- Fills the gap between a reducer's output face and the hollow shaft it drives, in a robot's forearm joint.
- The shaft is already held lengthwise by a ball bearing. Any gap left, or any excess, becomes thrust on that bearing when the screws are tightened.
- The gap is about 0.5 mm and varies from robot to robot; it must be filled to within 0.02 mm.
- Reducer face: 76 mm outside, 29 mm bore, twelve M4 screws on a 57 mm circle. The shaft's socket is 76 mm in diameter.
- The joint's peak torque of 98 N m passes through the clamped faces.
- Grease and some damp; 400 fitted a year.

Machining each shaft to its own gap would mean measuring, taking it apart and cutting. A flat ring picked from a graded set does the same on the bench, so this is a plain washer whose only precise size is its thickness, nominally 0.5 mm.

Rolled stainless shim stock comes in even thicknesses and does not rust in the joint. The laser cuts every thickness with the same program. It leaves a burr on the edges, which can stand higher than the 0.02 mm allowed, so both faces are stoned flat before a ring is measured and put in the set.

The outside is 75 mm, so it drops into the 76 mm socket. Twelve holes of 4.5 mm let the screws through. The 46 mm bore leaves 3.2 mm of metal inside the holes, so the ring bears on both sides of each screw. Torque passes by friction: 98 N m / 0.0285 m = 3.4 kN, shared by twelve screws.

CAD program (CadQuery, mm):

```python
"""J4 shim."""

import cadquery as cq

M4_CLEAR = 4.5  # ISO 4762 screws, class 12.9, fitted with thread locker, and their holes
R4_OUT_PCD, R4_OUT_N = 57, 12  # hollow strain wave, size 25
J4_SHIM = (46, 75, 0.5)  # bore, outside, mean thickness; it is picked to the measured gap, within 0.02, so that the reducer puts no thrust on the bearing

t = J4_SHIM[2]

# The bolt circle straddles its first axis.
result = (
    cq.Workplane("XY")
    .circle(J4_SHIM[1] / 2)
    .circle(J4_SHIM[0] / 2)
    .polarArray(R4_OUT_PCD / 2, 180 / R4_OUT_N, 360, R4_OUT_N)
    .circle(M4_CLEAR / 2)
    .extrude(t)
)
```
